- This pin is the cross axis of a universal joint at the end of an actuator leg.
- It passes through a steel fork, 44 mm over its two ears. Each ear is 10.25 mm thick with a 12 mm bore.
- Between the ears, two full-complement needle cups without inner rings run directly on the pin, from 12 to 32 mm behind one outer face of the fork.
- Force across the pin: 2.7 kN rated, 5.4 kN at the drive's limit, in both directions. The joint swings up to 40° each way.
- The eye between the ears has 0.5 mm of end play, which must remain after fitting.
- The pin must come out for service, from one side.
- Dry lab; needles greased for life. Needed: 600 a year.

Needles on bare steel need a hard, round surface, so the pin is turned from C45, induction hardened and ground to 11.99 mm. At 5.4 kN it bends with 2,700 N × 11.9 mm / 169 mm³ = 190 MPa.

An 18 mm head stops it on one side, and an M10 × 1 thread takes a locking nut on the other. The shank is 41.5 mm long, 2.5 mm short of the fork's far face, so the nut seats on the ear and not on the shank. It also means the nut can draw the ears together, so it gets only 6 N·m.

The shank still bears on 7.25 mm of the far ear: 2,700 / (12 × 7.25) = 31 MPa.

A socket for a 6 mm key in the head holds the pin while the nut turns. A relief, 8.4 mm across, ends the thread, and a centre hole supports the pin for grinding.

The part in CadQuery (millimetres):

```python
"""Joint pin."""

import math
import cadquery as cq

LEAD_IN, CENTRE_HOLE = 0.5, 4
PIN_D, PIN_HEAD, PIN_SHANK, PIN_L, PIN_THREAD = 11.99, (18, 4), 41.5, 57, (10, 1)
PIN_FLATS, PIN_SOCKET, PIN_PILOT = 6.1, 4.5, (6.2, 6.5)  # a socket for a 6 key holds the pin while its nut is turned: across flats, depth; the drill and its depth
PIN_RELIEF = (8.4, PIN_SHANK, 2)  # its locking nut gets 6 N m only, so that the fork keeps its play


def tan(angle):
    return math.tan(math.radians(angle))


head_r, head_h = PIN_HEAD[0] / 2, PIN_HEAD[1]
pin_r, thread_r = PIN_D / 2, PIN_THREAD[0] / 2
relief_r, relief_start, relief_width = PIN_RELIEF[0] / 2, PIN_RELIEF[1], PIN_RELIEF[2]
pilot_r, pilot_end = PIN_PILOT[0] / 2, PIN_PILOT[1] - head_h

# The half section, from the pilot drill's point round to the centre hole
pin = (
    cq.Workplane("XZ")
    .moveTo(0, pilot_end + pilot_r / tan(70))
    .lineTo(pilot_r, pilot_end)
    .lineTo(pilot_r, -head_h)
    .lineTo(head_r - 1, -head_h)
    .lineTo(head_r, -head_h + 1)
    .lineTo(head_r, 0)
    .lineTo(pin_r + 0.3, 0)
    .lineTo(pin_r, 0.3)
    .lineTo(pin_r, PIN_SHANK - LEAD_IN)
    .lineTo(pin_r - LEAD_IN, PIN_SHANK)
    .lineTo(relief_r, relief_start)
    .lineTo(relief_r, relief_start + relief_width)
    .lineTo(thread_r, relief_start + relief_width)
    .lineTo(thread_r, PIN_L - 0.8)
    .lineTo(thread_r - 0.8, PIN_L)
    .lineTo(CENTRE_HOLE / 2, PIN_L)
    .lineTo(0, PIN_L - CENTRE_HOLE / 2 / tan(30))  # for the tailstock
    .close()
    .revolve(360, (0, 0), (0, 1))
)

socket = (
    cq.Workplane("XY", origin=(0, 0, -head_h))
    .polygon(6, PIN_FLATS / math.cos(math.radians(30)))
    .extrude(PIN_SOCKET)
)

result = pin.cut(socket)
```
